A walking exoskeleton holds the wearer's thigh in a cuff, and this is the cuff's stiff outer part, open at the front. Measured from the cuff's middle, the leg frame's nearest bolt head is 84.4 mm to one side; a hoop behind carries the cuff by two M4 screws 20 mm apart, 17 mm above the middle on both legs, which pass through the shell into a 4 mm aluminium saddle, glued inside it under the liner and reaching round its rear bends to spread the pull; and two straps, 80 mm apart in height, are riveted at the inner edge and buckled at the outer front edge, with 4 mm rivets and M4 screws. An 8 mm liner goes inside, and thighs are up to about 145 mm wide. The cuff pulls with up to 400 N, against skin warmth, sweat and daily wiping. Make 100 a year, the same for both legs.

The shell curves in one direction only, so I cut it flat from 3 mm ABS sheet and bend it hot over a former. That needs no mould, and ABS is tough and wipes clean.

Its outside is 168 mm across, which just clears the bolt head and leaves 146 mm inside the liner. Bends of 66 mm radius lead into a 36 mm flat at the back, where the hoop's screws go. There are four screw holes, 17 mm above and below the middle, so the same shell turned over fits the other leg.

The back is 136 mm high to spread the pull. Toward the buckles the sheet divides into two ears, each 56 mm wide, with a 24 mm gap. Each ear can then follow its own strap as the thigh tapers. A 45° bend brings the ears round toward the front.

The part in build123d (millimetres):

```python
"""Thigh shell."""

import functools
import math
from build123d import *

Z = Vector(0, 0, 1)
THIGH_CUFFS = {"Thigh": (84, 66, 40), "Medium thigh": (74, 56, 34), "Small thigh": (64, 46, 28)}
CUFFS = {name: (*radii, 136, 80, 56, 17) for name, radii in THIGH_CUFFS.items()} | {"Shin": (66, 50, 30, 114, 72, 42, 30)}
CALF_RELIEF, RELIEF_R = 14, 4  # depth and corner radius, in the edges of the shin cuff's back
HOOP_SCREW = 10
SHELL_T = 3
LINER_T = 8
PAD_T = 5
LADDER_T = 2
BUCKLE_BASE = 5.5
CLEAR = {3: 3.4, 4: 4.5, 5: 5.5, 6: 6.6, 8: 9}
RIVET_HOLE = 4.2


class Strip:
    """Sheet that is folded along parallel lines. Its underside follows the corners (x, y, radius) in XY, moved to the right by offset;
    the material lies to the right of that path, and its width runs along Z. In the blank, x runs along the path and y is Z."""

    def __init__(self, thickness, *corners, offset=0):
        self.thickness, self.flats, self.bends = thickness, [], []
        points = [Vector(corner[:2]) for corner in corners]
        ways = [(b - a).normalized() for a, b in zip(points, points[1:])]
        turns = [math.atan2(b.cross(a).Z, a.dot(b)) for a, b in zip(ways, ways[1:])]
        setbacks = [0, *(corner[2] * math.tan(abs(turn) / 2) for corner, turn in zip(corners[1:], turns)), 0]
        run = 0
        for k, way in enumerate(ways):
            length = (points[k + 1] - points[k]).length - setbacks[k] - setbacks[k + 1]
            if length > 1e-6:
                start = points[k] + way * setbacks[k] + way.cross(Z) * offset
                self.flats.append((run, run + length, Plane(start - way * run, way, way.cross(Z))))
                run += length
            if k < len(turns):
                inside = corners[k + 1][2] + (-offset - thickness if turns[k] > 0 else offset)
                earlier = self.bends.pop()[0] if length <= 1e-6 else 0
                self.bends.append((earlier + math.degrees(turns[k]), inside))
                run += abs(turns[k]) * (inside + thickness / 2)
        self.length = run

    def middle(self, flat):
        return (self.flats[flat][0] + self.flats[flat][1]) / 2

    def at(self, run, across=0, height=0):
        """The place on the folded piece of a point of the blank."""
        return next(Location(plane) for start, end, plane in self.flats if run <= end + 1e-6) * Pos(run, across, height)

    def fold(self, blank, layer=None, mode=Mode.ADD):
        """Adds the folded blank to the current part, or only a layer of it, between two heights over the underside."""
        def between(start, end):
            return (blank & Face(Wire.make_polygon([(start, -999), (end, -999), (end, 999), (start, 999)]))).faces()

        low, high = layer or (0, self.thickness)
        lengths = [Solid.extrude(plane.offset(low) * face, plane.z_dir * (high - low)) for start, end, plane in self.flats for face in between(start, end)]
        for (angle, inside), (_, start, plane), (end, _, _) in zip(self.bends, self.flats, self.flats[1:]):
            axis = Axis(plane.from_local_coords((start, 0, inside + self.thickness if angle > 0 else -inside)), Z * -angle)
            for span in (face.bounding_box() for face in between(start, end)):
                section = [(start, span.min.Y, low), (start, span.max.Y, low), (start, span.max.Y, high), (start, span.min.Y, high)]
                lengths.append(Solid.revolve(plane * Face(Wire.make_polygon(section)), abs(angle), axis))
        add(lengths[0].fuse(*lengths[1:], tol=1e-4), mode=mode)


@functools.cache
def cuff_strips(name):
    """Shell, liner, ladder and front pad of a cuff. Origin in its middle; the leg frame lies at +x."""
    r, corner, small = CUFFS[name][:3]
    knuckle = r * math.tan(math.radians(22.5))

    def diagonal(out, along):
        return tuple(Vector(r + out, -along).rotate(Axis.Z, -45))[:2]

    shell = ((-r, corner - r + 4), (-r, r, corner), (r, r, corner), (r, -knuckle, small), diagonal(0, 11))
    turn = (knuckle + BUCKLE_BASE * math.sqrt(2), -r, small - 14)
    return (Strip(SHELL_T, *shell), Strip(LINER_T, *shell, offset=SHELL_T), Strip(LADDER_T, (-r, 10), (-r, -r, corner - 12), turn, diagonal(BUCKLE_BASE, -34)),
            Strip(PAD_T, (-r, corner - r + 2), (-r, -r, corner - 12), turn, diagonal(BUCKLE_BASE, 14), offset=-PAD_T))


def cuff_outline(name, strip, margin):
    """A cuff's blank: a wide back, and two ears that carry the buckles."""
    height, spacing, ear = CUFFS[name][3:6]
    RectangleRounded(strip.length, height + 2 * margin, 8, align=(Align.MIN, Align.CENTER))
    with Locations((strip.length, 0)):
        SlotOverall(2 * (strip.length - strip.middle(2) + 12), spacing - ear - 2 * margin, mode=Mode.SUBTRACT)
    if name == "Shin":  # the back clears the thigh cuff when the knee is fully bent
        width = strip.flats[2][0] - strip.flats[0][1] + RELIEF_R + 2 * CALF_RELIEF
        with Locations((strip.middle(1), 0)), PolarLocations(height / 2 + margin, 2, 90):
            Trapezoid(width, CALF_RELIEF, 45, rotation=90, align=(Align.CENTER, Align.MIN), mode=Mode.SUBTRACT)
        fillet(vertices(Select.LAST), RELIEF_R)


def cuff_screws(name, strip):
    return [(strip.middle(1) + x, z) for x in (-HOOP_SCREW, HOOP_SCREW) for z in (-CUFFS[name][6], CUFFS[name][6])]


name = "Thigh"

strip, (r, corner), spacing = cuff_strips(name)[0], CUFFS[name][:2], CUFFS[name][4]
with BuildPart() as shell:
    with BuildSketch(mode=Mode.PRIVATE) as blank:
        cuff_outline(name, strip, 0)
        with Locations(*cuff_screws(name, strip)):
            Circle(CLEAR[4] / 2, mode=Mode.SUBTRACT)
        with Locations(*[(run, z) for run in (r - corner - 4, strip.length - 11) for z in (-spacing / 2, spacing / 2)]):
            Circle(RIVET_HOLE / 2, mode=Mode.SUBTRACT)
    strip.fold(blank.sketch)

result = shell.part
```
